We need 960 wheel halves a year for the small wheels inside a robot's rubber tracks. Two halves share a fixed axle, one on each side of a central frame. Sizes count outward from the frame's middle plane.

The frame's face is at 14 mm. The belt's guide horns also fill the space out to 14 mm and need a little play. The belt is 76 mm wide in all. Its carcass is 3 mm thick with the cord in the middle, and it has half-round teeth of 3.5 mm radius on both sides at 12.7 mm pitch. The axle stands 39.4 mm above the ground, on which the belt's outer teeth rest.

A sealed bearing 10 x 26 x 12 sits from 20 to 32 mm, and its outer ring must be held both ways. The load is up to 380 N on one half. Mud and stones get in.

The axle's height fixes the radius: 39.4 less 3.5 of tooth and 3 of carcass leaves 32.9 mm. That suits exactly 17 teeth at 12.7 mm pitch, so the grooves match the belt.

I turn the half from 6061 bar, with rim and bearing seat in one chucking so that they run true. The 17 grooves are milled at 3.8 mm radius, which gives the teeth 0.3 mm of play.

The half reaches from 15 to 39 mm. It clears the frame by 1 mm and supports the belt to its edge. The bearing lies between a shoulder with a 22 mm bore and a circlip groove.

To save mass I mill a ring-shaped hollow 22 mm deep from the frame side, between 15.5 and 27 mm radius. A 2 mm web is left on the outside, so stones cannot lodge there. About 2 mm of rim remains under each groove.

CAD program (CadQuery, mm):

```python
"""Road wheel."""

from math import pi
import cadquery as cq

PITCH = 12.7
CARCASS = 3
ROAD_TEETH, GROOVE_R = 17, 3.8
ROAD_PITCH_R = ROAD_TEETH * PITCH / (2 * pi)
ROAD_R = ROAD_PITCH_R - CARCASS / 2
WHEEL_BACK, WHEEL_FACE = 15, 39
ROAD_HOLLOW = (15.5, 27, 37)  # hub radius, rim radius, floor
BEARING_SEAT = 20  # inner face of each free wheel's bearing
ROAD_BEARING = (10, 26, 12)
ROAD_CLIP = 27.2
CLIP_GROOVE = 1.3
SEAT_FIT = 0.01


def steps(start, *lengths):
    """A stepped outline from z = start: (diameter, z at which it ends)."""
    starts = [start, *(z for _, z in lengths)]
    return [(d, at) for (d, z), before in zip(lengths, starts) for at in (before, z)]


def bearing_bore(back, bearing, clip, face, mouth):
    """A free wheel's bore: shoulder, bearing seat, circlip groove and lead-in."""
    _, outer, width = bearing
    end = BEARING_SEAT + width
    return [
        *steps(
            back,
            (outer - 4, BEARING_SEAT),
            (outer - SEAT_FIT, end),
            (clip, end + CLIP_GROOVE),
            (outer - SEAT_FIT, face - mouth),
        ),
        (outer + 2 * mouth, face),
    ]


ROAD_BORE = bearing_bore(WHEEL_BACK, ROAD_BEARING, ROAD_CLIP, WHEEL_FACE, 1)


def make_road_wheel():
    hub, rim, floor = ROAD_HOLLOW
    outside = steps(WHEEL_BACK, (2 * ROAD_R, WHEEL_FACE))
    back = cq.Workplane("XY", origin=(0, 0, WHEEL_BACK))
    hollow = back.circle(rim).circle(hub).extrude(floor - WHEEL_BACK)
    grooves = (
        back.polarArray(ROAD_R, 0, 360, ROAD_TEETH)
        .circle(GROOVE_R)
        .extrude(WHEEL_FACE - WHEEL_BACK)
    )
    return (
        cq.Workplane("XZ")
        .polyline([(d / 2, z) for d, z in [*outside, *ROAD_BORE[::-1]]])
        .close()
        .revolve(360, (0, 0), (0, 1))
        .cut(hollow)
        .cut(grooves)
    )


result = make_road_wheel()
```
